In a lever potato cutter, the table carries the blade grid and anchors the mechanism. Take the column's axis and the grid's seat level as datum. The column is a 28 mm tube ending 8 mm above it, with a rear flat 24 mm below for the tip of an M8 screw. The grid frame covers 41 to 140 mm ahead and 100 mm of width, and has a rear M6 screw 32 mm ahead, in a foot 16 mm wide. Over the foot, a tongue 46 mm wide with its underside 16 mm up reaches back to 22.5 mm ahead. The frame's front has two dimples for M6 screws that slope at 40°; their points lie 137 mm ahead, 28.5 mm either side and 3 mm up. Two guide rods stand 30 mm ahead and 38 mm either side, with 12 mm spigots, M10 ends and shoulders 26 mm up. Two 3 mm links, 14 mm apart, swing on an 8 mm pin 28 mm up, on the column's axis. Two 22 mm springs hook on 28 mm behind, 23.5 mm either side and 3 mm down. Cutting presses with 900 N, the links pull up to 700 N and each spring 176 N. Strips fall through freely; 1,500 a year.

So many interfaces on one plate call for a casting: grey iron in sand, with the functional faces machined. The opening under the grid is 90 mm square at seat level and widens downward, so the pattern draws and strips don't catch.

The grid's seat is cut 0.4 mm larger than the frame all round. The pocket for its rear foot has the same floor level, so the screw clamps straight down, into 9 mm of iron. Each rod gets a reamed 12 mm bore, 17 mm deep, to hold it upright, with M10 below to pull it onto its boss. A lug that rises 42 mm above the seat has two 3.5 mm slots for the links.

Open wells, 28 × 25 mm, let the springs reach a 6 mm cross pin. A 10 mm notch under the far well lets drill and pin in from the side. Two M6 holes slope through the nose for screws that push the grid down and back. Powder coat covers the seat too.

CAD program (FreeCAD, mm):

```python
"""Table."""

import FreeCAD as App
import Part
from FreeCAD import Vector
from math import cos, radians, sin, tan

STOCK, DRAFT = 2, 2  # machining stock and draft of the iron castings
COLUMN_D = 28
COLUMN_L = 254
COLUMN_Z = 18
TABLE_SCREW_Z = -24
GRID_X = 88.5
PITCH = 9.5
FRAME_REAR = -47.5
FRAME_FRONT = 51.5
FRAME_W = 100
FRAME_R = 6
TONGUE_END = -66
TONGUE_W = 46
TONGUE_Z = 16
TONGUE_SCREW_X = -56.5
PILLAR_W = 16
JAM_Y, JAM_RISE, JAM_TIP = 3 * PITCH, 40, (48.5, 3)
JAM_SEAT = 16.5
JAM_SPOT = 21
TABLE_Z, TABLE_TOP, TABLE_UNDER, TABLE_SOCKET_R, TABLE_SOCKET_Z = 264, 18, -9, 24, -39
TABLE_BORE_Z = COLUMN_Z + COLUMN_L - TABLE_Z
TABLE_RIM = [(164, 0), (161, 32), (148, 57), (110, 69), (55, 65), (0, 55), (-40, 41), (-54, 0)]
TABLE_CROWN = [(146, 0), (145, 30), (139, 51), (108, 56), (55, 54), (0, 44), (-32, 31), (-44, 0)]
TABLE_BELLY = [(163, 0), (160, 31.5), (147, 56), (110, 68), (55, 62), (6, 46), (-24, 31), (-36, 0)]
SHOULDER = [(0, 0), (0.03, 0.25), (0.22, 0.53), (0.6, 0.83), (1, 1)]  # shares of the way from rim to crown, inward and upward
UNDERSIDE = [(0, 0), (0.3, 0.55), (1, 1)]
SEAT_PLAY, CHUTE = 0.4, 90  # the grid's seat, with room for its powder coat, and the opening under it
RECESS, RECESS_Z, RECESS_SIZE, RECESS_ANGLE = (134, -70), 4, (30, 26, 10), 15
ROD_X, ROD_Y, BOSS_R, BOSS_Z = 30, 38, 12.5, 26
LUG_REAR, LUG_FRONT, LUG_W, LUG_Z, LUG_R = -14, 17, 50, 42, 16
LUG_FACE, LUG_SPOT, LINK_SLOT, LINK_SLOT_Z = 22.5, 14, 3.5, 19
SPRING_X, SPRING_Y = -28, 23.5
WELL_X, WELL_L, WELL_W = -29.5, 28, 25  # open wells, in which the springs' lower ends lean back
HOOK_Z = -3
HOOK_PRESS = 0.01  # the pin is m6, and its hole is reamed this much under size
HOOK_ENTRY = 10  # a notch under the far well's outer wall lets drill and pin in
SPIGOT_D = 12
SPIGOT_BORE_L = 17
STUD_D = 10
PIVOT_D = 8
LINK_TOP = (3, 363)
LINK_L, LINK_LEAN = 71, 2.5
LINK_X, LINK_FOOT = LINK_TOP[0] - LINK_L * sin(radians(LINK_LEAN)), LINK_TOP[1] - LINK_L * cos(radians(LINK_LEAN))
HUB_W = 14
FOOT_PIN = (12, 3, LUG_FACE + HUB_W / 2 + LINK_SLOT + 0.2, 8.2)
HOOK_D = 6
JAM_AXES = [
    (Vector(GRID_X + JAM_TIP[0], y, JAM_TIP[1]), Vector(cos(radians(JAM_RISE)), 0, sin(radians(JAM_RISE))))
    for y in (-JAM_Y, JAM_Y)
]
RODS = [(ROD_X, -ROD_Y), (ROD_X, ROD_Y)]
LUG_PIVOT = (LINK_X, LINK_FOOT - TABLE_Z)

X, Y, Z = Vector(1, 0, 0), Vector(0, 1, 0), Vector(0, 0, 1)


def both_sides(points):
    """An outline from its half on +y."""
    return [*points, *((x, -y) for x, y in reversed(points) if y)]


def rounded(length, width, radius, grow=0, z=0):
    """A centred rectangle with round corners, or a slot where these meet, grown all round."""
    x, y = length / 2 - radius, width / 2 - radius
    if y:
        corners = [(x, -y, -90, 0), (x, y, 0, 90), (-x, y, 90, 180), (-x, -y, 180, 270)]
    else:
        corners = [(x, 0, -90, 90), (-x, 0, 90, 270)]
    arcs = [
        Part.ArcOfCircle(Part.Circle(Vector(cx, cy, z), Z, radius + grow), radians(start), radians(end))
        for cx, cy, start, end in corners
    ]
    edges = []
    for a, b in zip(arcs, arcs[1:] + arcs[:1]):
        edges += [a.toShape(), Part.LineSegment(a.EndPoint, b.StartPoint).toShape()]
    return Part.Wire(edges)


def drafted(length, width, radius, height, draft):
    """A rounded block that starts on z = 0 and narrows by its draft."""
    grow = -abs(height) * tan(radians(draft))
    return Part.makeLoft(
        [rounded(length, width, radius), rounded(length, width, radius, grow, height)], True, True
    )


def post(radius, height, edge=2, root=3):
    """A round cast boss on z = 0: drafted, rounded at its top and blended at its root."""
    top = radius - height * tan(radians(DRAFT))
    cone = Part.makeCone(radius, top, height)
    cone = cone.makeFillet(edge, [e for e in cone.Edges if e.BoundBox.ZMin > height - 0.1])
    boss = cone.fuse(Part.makeCylinder(radius + root, 1, Vector(0, 0, -1)))
    level = [e for e in boss.Edges if e.BoundBox.ZMin > -0.1 and e.BoundBox.ZMax < 0.1]
    return boss.makeFillet(root, [min(level, key=lambda e: e.Length)])


def drill_point(across, length):
    """A round that stands on a 118 degree point."""
    cone = across / 2 / tan(radians(59))
    return Part.makeCone(0, across / 2, cone).fuse(
        Part.makeCylinder(across / 2, length - cone, Vector(0, 0, cone))
    )


def tapped_m6(length):
    """A blind M6 hole that rises from the end of its thread on z = 0."""
    return Part.makeCylinder(3, length).fuse(drill_point(5, 4).translated(Vector(0, 0, -3)))


def table_outline(toward, share, z):
    """A smooth section that lies a share of the way from the table's rim toward another outline."""
    rim = [Vector(*point, 0) for point in both_sides(TABLE_RIM)]
    points = [a + (Vector(*b, 0) - a) * share + Vector(0, 0, z) for a, b in zip(rim, both_sides(toward))]
    runs = [0.0]
    for a, b in zip(rim, rim[1:] + rim[:1]):
        runs.append(runs[-1] + (b - a).Length)
    curve = Part.BSplineCurve()
    curve.interpolate(Points=points, PeriodicFlag=True, Parameters=runs)
    return Part.Wire([curve.toShape()])


def table_casting():
    upper = Part.makeLoft(
        [table_outline(TABLE_CROWN, share, TABLE_TOP * rise) for share, rise in SHOULDER], True, False, False, 8
    )
    lower = Part.makeLoft(
        [table_outline(TABLE_BELLY, share, TABLE_UNDER * drop) for share, drop in UNDERSIDE], True, False, False, 8
    )
    table = upper.fuse(lower)

    recess = drafted(*RECESS_SIZE, TABLE_TOP, -10)  # for the thumb
    recess = recess.makeFillet(3, [e for e in recess.Edges if e.BoundBox.ZMax < 0.1])
    table = table.cut(recess.rotated(Vector(), Z, RECESS_ANGLE).translated(Vector(*RECESS, RECESS_Z)))

    socket = post(TABLE_SOCKET_R, TABLE_UNDER - TABLE_SOCKET_Z + STOCK, 4, 3)
    table = table.fuse(socket.rotated(Vector(), X, 180).translated(Vector(0, 0, TABLE_UNDER)))
    for x, y in RODS:
        table = table.fuse(post(BOSS_R, BOSS_Z + STOCK - TABLE_TOP, 3, 1.5).translated(Vector(x, y, TABLE_TOP)))

    corners = [(LUG_REAR, 0), (LUG_FRONT + 1, 0), (LUG_FRONT, LUG_Z), (LUG_REAR, LUG_Z), (LUG_REAR, 0)]
    side = Part.Face(Part.makePolygon([Vector(x, -LUG_W, z) for x, z in corners])).extrude(Y * (2 * LUG_W))
    front = Vector(LUG_FRONT, 0, LUG_Z)
    side = side.makeFillet(LUG_R, [e for e in side.Edges if (e.CenterOfMass - front).Length < 0.01])
    lug = (
        drafted(LUG_FRONT - LUG_REAR, LUG_W, 5, LUG_Z - TABLE_TOP + 1, DRAFT)
        .translated(Vector((LUG_REAR + LUG_FRONT) / 2, 0, TABLE_TOP - 1))
        .common(side)
    )
    lug_root = App.BoundBox(
        LUG_REAR - 1, -LUG_W / 2 - 1, TABLE_TOP - 0.5,
        LUG_FRONT + 1, LUG_W / 2 + 1, TABLE_TOP + 0.5,
    )
    table = table.fuse(lug).removeSplitter()
    table = table.makeFillet(2.5, [e for e in table.Edges if lug_root.isInside(e.BoundBox)])

    for height in (BOSS_Z + STOCK, TABLE_UNDER - 4):
        table = table.cut(drafted(CHUTE, CHUTE, 4, height, -DRAFT).translated(Vector(GRID_X, 0, 0)))
        for y in (-SPRING_Y, SPRING_Y):
            well = drafted(WELL_L, WELL_W, WELL_W / 2, height, -DRAFT)
            table = table.cut(well.translated(Vector(WELL_X, y, 0)))
    return table


def frame_seat(grow=0):
    outline = rounded(FRAME_FRONT - FRAME_REAR, FRAME_W, FRAME_R, grow)
    seat = Part.Face(outline).extrude(Z * BOSS_Z)
    return seat.translated(Vector(GRID_X + (FRAME_REAR + FRAME_FRONT) / 2, 0, 0))


def tongue_seat(grow=0):
    outline = rounded(2 * (FRAME_REAR - TONGUE_END), TONGUE_W, FRAME_R, grow)
    seat = Part.Face(outline).extrude(Z * BOSS_Z)
    return seat.translated(Vector(GRID_X + FRAME_REAR, 0, TONGUE_Z - grow))


def pillar_seat(grow=0):
    outline = rounded(2 * (FRAME_REAR - TONGUE_SCREW_X) + PILLAR_W, PILLAR_W, PILLAR_W / 2, grow)
    seat = Part.Face(outline).extrude(Z * BOSS_Z)
    return seat.translated(Vector(GRID_X + FRAME_REAR, 0, 0))


table = table_casting()

socket = Vector(0, 0, TABLE_SOCKET_Z)
table = table.cut(Part.makeCylinder(2 * TABLE_SOCKET_R, 2 * STOCK, socket, -Z))
table = table.cut(Part.makeCylinder(COLUMN_D / 2, TABLE_BORE_Z - TABLE_SOCKET_Z, socket))

for x, y in RODS:
    rod = Vector(x, y, BOSS_Z)
    table = table.cut(Part.makeCylinder(BOSS_R + 0.5, 2 * STOCK, rod))
    table = table.cut(Part.makeCylinder(SPIGOT_D / 2, SPIGOT_BORE_L, rod, -Z))
    table = table.cut(Part.makeCylinder(SPIGOT_D / 2 - 0.15, SPIGOT_BORE_L + 0.5, rod, -Z))  # drilled past the reamer
    table = table.cut(Part.makeCylinder(STUD_D / 2, BOSS_Z - 2 * TABLE_UNDER, rod, -Z))

# the grid bears on one level; its tongue stands clear
seat = frame_seat(SEAT_PLAY).fuse([pillar_seat(SEAT_PLAY), tongue_seat(SEAT_PLAY)]).removeSplitter()
table = table.cut(seat)
table = table.cut(Part.makeCylinder(3, -2 * TABLE_UNDER, Vector(GRID_X + TONGUE_SCREW_X, 0, 0), -Z))

hook = Part.makeCylinder((HOOK_D - HOOK_PRESS) / 2, 2 * SPRING_Y).rotated(Vector(), X, -90)
table = table.cut(hook.translated(Vector(SPRING_X, -SPRING_Y, HOOK_Z)))
entry = Part.Face(rounded(2 * (HOOK_Z - TABLE_UNDER) + HOOK_ENTRY, HOOK_ENTRY, HOOK_ENTRY / 2)).extrude(Z * 30)
entry = entry.rotated(Vector(), Z, 90).rotated(Vector(), X, -90)
table = table.cut(entry.translated(Vector(SPRING_X, SPRING_Y, TABLE_UNDER)))

table = table.cut(Part.makeCylinder(4, 30, Vector(0, 0, TABLE_SCREW_Z), -X))

for y in (-(HUB_W + LINK_SLOT) / 2, (HUB_W + LINK_SLOT) / 2):
    table = table.cut(Part.makeBox(50, LINK_SLOT, 30, Vector(LINK_X - 25, y - LINK_SLOT / 2, LINK_SLOT_Z)))

pivot = Vector(LINK_X, LUG_FACE, LUG_PIVOT[1])
table = table.cut(Part.makeCylinder(LUG_SPOT / 2, 5, pivot, Y))
table = table.cut(Part.makeCylinder(PIVOT_D / 2, LUG_FACE + HUB_W / 2 + LINK_SLOT, pivot, -Y))
table = table.cut(
    tapped_m6(10)
    .rotated(Vector(), X, -90)
    .translated(Vector(LINK_X, LUG_FACE + 0.2 - FOOT_PIN[2] - FOOT_PIN[3] - 1.5, LUG_PIVOT[1]))
)

for tip, axis in JAM_AXES:
    table = table.cut(Part.makeCylinder(3, JAM_SEAT, tip, axis))
    table = table.cut(Part.makeCylinder(JAM_SPOT / 2, 20, tip + axis * JAM_SEAT, axis))

result = table
Part.show(result)
```
